Ash must not fall into a kettle's spout, yet the host pours with one hand. Design the cover that opens as the kettle tips and falls shut when it stands level.

Take the hinge pin's axis as datum. The pin is 1.4 mm thick and 14.5 mm long between its heads. The flat mouth lies 1.6 mm below it and slopes down outward at 28°; its lip is 18.2 mm from the pin, and it is about 14 mm wide outside with a 0.8 mm copper wall. Behind the pin the spout's back falls away at 48°, also 1.6 mm from the axis. A fixed leaf on that back has two knuckles on the pin, from 2.55 to 4.75 mm either side of the middle; between them the back is bare for 3.8 mm from the pin.

Only its own weight and the stream move it. It sees steam and must be food-safe underneath. 2,000 a year.

Weight has to close this cover, so it must never swing past upright. I let the plate run on 3 mm behind the pin as a tail 4.5 mm wide, which fits between the leaf's knuckles with 0.3 mm each side. At 28 + 48 = 76° the tail lies flat on the spout's back. The flap then still leans 42° over the mouth and drops shut.

It is laser-cut from 0.8 mm copper, tinned underneath. The plate is 14.5 mm wide and reaches 18.6 mm from the pin, just past the lip, with a rounded tip that covers the bore.

Two outer knuckles, 2.2 mm wide, are curled through 270° to a 1.6 mm bore. That bore radius equals the sheet's thickness, which copper bends without cracking, and leaves 0.2 mm of play on the pin. Thin sheet keeps it light for the stream to lift, but a hard push on the tip will bend it.

The part in FreeCAD (millimetres):

```python
"""Flap."""

import FreeCAD as App
import Part
from FreeCAD import Vector

FLAP_T, FLAP_L, FLAP_W = 0.8, 19, 14.5
CURL_BORE = 1.6
CURL_ANGLE = 270
FLAP_KNUCKLE_W, LEAF_KNUCKLE_W, KNUCKLE_PLAY = 2.2, 2.2, 0.3
TAIL_L = 3
LEAF_W = FLAP_W - 2 * (FLAP_KNUCKLE_W + KNUCKLE_PLAY)
TAIL_W = LEAF_W - 2 * (LEAF_KNUCKLE_W + KNUCKLE_PLAY)
CURL_R = CURL_BORE / 2 + FLAP_T
FLAP_KNUCKLES = [side * (FLAP_W - FLAP_KNUCKLE_W) / 2 for side in (1, -1)]

heel, cheek, tip = CURL_R + KNUCKLE_PLAY, FLAP_L - 7, FLAP_L + 2


def upright_edges(shape, x):
    """Edges with both ends at the given x."""
    return [e for e in shape.Edges if all(abs(v.X - x) < 1e-5 for v in e.Vertexes)]


outline = Part.makePolygon([
    Vector(heel, -FLAP_W / 2, -CURL_R),
    Vector(cheek, -FLAP_W / 2, -CURL_R),
    Vector(tip, 0, -CURL_R),
    Vector(cheek, FLAP_W / 2, -CURL_R),
    Vector(heel, FLAP_W / 2, -CURL_R),
    Vector(heel, -FLAP_W / 2, -CURL_R),
])
plate = Part.Face(outline).extrude(Vector(0, 0, FLAP_T))
plate = plate.makeFillet(12, upright_edges(plate, cheek))
plate = plate.makeFillet(4, upright_edges(plate, tip))

tail = Part.makeBox(heel + TAIL_L, TAIL_W, FLAP_T, Vector(-TAIL_L, -TAIL_W / 2, -CURL_R))

knuckles, curls = [], []
for y in FLAP_KNUCKLES:
    y0, y1 = y - FLAP_KNUCKLE_W / 2, y + FLAP_KNUCKLE_W / 2
    knuckles.append(Part.makeBox(heel, FLAP_KNUCKLE_W, FLAP_T, Vector(0, y0, -CURL_R)))
    section = Part.Face(Part.makePolygon([
        Vector(0, y0, -CURL_R),
        Vector(0, y1, -CURL_R),
        Vector(0, y1, FLAP_T - CURL_R),
        Vector(0, y0, FLAP_T - CURL_R),
        Vector(0, y0, -CURL_R),
    ]))
    curls.append(section.revolve(Vector(0, 0, 0), Vector(0, 1, 0), CURL_ANGLE))

result = plate.multiFuse(knuckles + [tail] + curls).removeSplitter()
Part.show(result)
```
